Beside each cable window in a folded equipment rail, the web needs bracing to the side flange that stands square to it. This piece goes above the window. Measure heights from the web's back face, distances from the flange's inner face, and positions up the rail from the window's middle.

A step fills the corner, 17.5 mm high and 19.5 mm wide, with 2 mm inside bend radii. A strap slot in the web ends at position 46.5 mm. Screw heads of 12 mm diameter sit on the flange at positions 22.2 and 66.7 mm, 27.8 mm high.

Equipment pushes or pulls the web with 230 N, square to it and 116 mm from the flange. The rail is 2.5 mm galvanised steel, powder coated after the brace is on, for dry rooms. 18,000 pieces are needed each year.

A flat rib in line with the push is the stiffest shape, so the piece is a triangular rib that bridges the step, with a foot on the web and a tab on the flange. It is 2 mm galvanised steel like the rail, spot welded to it and coated with it. At 18,000 a year it comes from a progressive die.

The rib rises from 6 mm at its tip to 58 mm. Its weakest section is where it passes over the step, from the notch's rounded corner square to the sloping edge, 22.6 mm deep: 230 × 88/(2 × 22.6²/6) = 119 MPa. That is a third of the 350 MPa at which the sheet, ordered as S350GD+Z, yields. Foot and tab each stop 0.5 mm short of the rail's bends.

The foot turns away from the window. The tab turns toward it: with the rib at position 53.5 mm, a tab turned the other way would run under the screw head at 66.7 mm. Both are 15 mm wide to take the welds. Two 3 mm holes in the foot locate the piece in the welding fixture.

The model, in CadQuery:

```python
"""Upper gusset.

x runs toward the flange from the tip, which is 76.5 mm from the flange's inner face;
y runs up the rail from position 53.5 mm, the rib's face toward the window; z is the height from the web's back face.
"""

import cadquery as cq

RAIL_T, RAIL_R = 2.5, 2  # sheet, 2.6 when coated, and inside bend radius
RAIL_W = 125
STEP_H = 20
GUSSET_T = GUSSET_R = 2
GUSSET_X = 46
GUSSET_L, GUSSET_H, GUSSET_TIP, GUSSET_CORNER = RAIL_W - RAIL_T - GUSSET_X, 58, 6, 2
GUSSET_NOTCH = STEP_H - RAIL_T + RAIL_R + 0.5  # clears the step and its bend; the tab on the flange begins here
FOOT_L, FOOT_W = 54.5, 15
PIN_HOLE, PINS = 3, [(10, 10), (FOOT_L - 10, 10)]  # for the welding fixture, which pushes the tab against the flange


def folded(plane, t, r, width, height):
    """Section of sheet t thick, bent at inside radius r, with its outside corner at the origin."""
    return (
        cq.Workplane(plane)
        .moveTo(0, height)
        .lineTo(0, t + r)
        .tangentArcPoint((t + r, 0), relative=False)
        .lineTo(width, 0)
        .lineTo(width, t)
        .lineTo(t + r, t)
        .tangentArcPoint((t, t + r), relative=False)
        .lineTo(t, height)
        .close()
    )


zone = GUSSET_T + GUSSET_R
back = GUSSET_L - zone
rib = (
    cq.Workplane("XZ")
    .polyline([(0, zone), (FOOT_L, zone), (FOOT_L, GUSSET_NOTCH), (back, GUSSET_NOTCH), (back, GUSSET_H),
               (back - zone, GUSSET_H), (0, GUSSET_TIP)])
    .close()
    .extrude(-GUSSET_T)
    .edges("|Y")
    .edges(cq.selectors.NearestToPointSelector((FOOT_L, GUSSET_T / 2, GUSSET_NOTCH)))
    .fillet(GUSSET_CORNER)
)

# Foot on the web; tab on the flange, turned the other way to clear the screws
foot = folded(cq.Plane.named("YZ"), GUSSET_T, GUSSET_R, FOOT_W, GUSSET_TIP).extrude(FOOT_L)
flange = cq.Plane(origin=(GUSSET_L, GUSSET_T, GUSSET_H), xDir=(0, -1, 0), normal=(0, 0, -1))
tab = folded(flange, GUSSET_T, GUSSET_R, FOOT_W, 2 * zone).extrude(GUSSET_H - GUSSET_NOTCH)

gusset = rib.union(foot).union(tab)
gusset = gusset.faces("<Y").edges("|X").fillet(GUSSET_CORNER)
gusset = gusset.faces(">Y").edges("|Z").fillet(GUSSET_CORNER)
pins = cq.Workplane("XY").pushPoints(PINS).circle(PIN_HOLE / 2).extrude(GUSSET_T)

result = gusset.cut(pins)
```
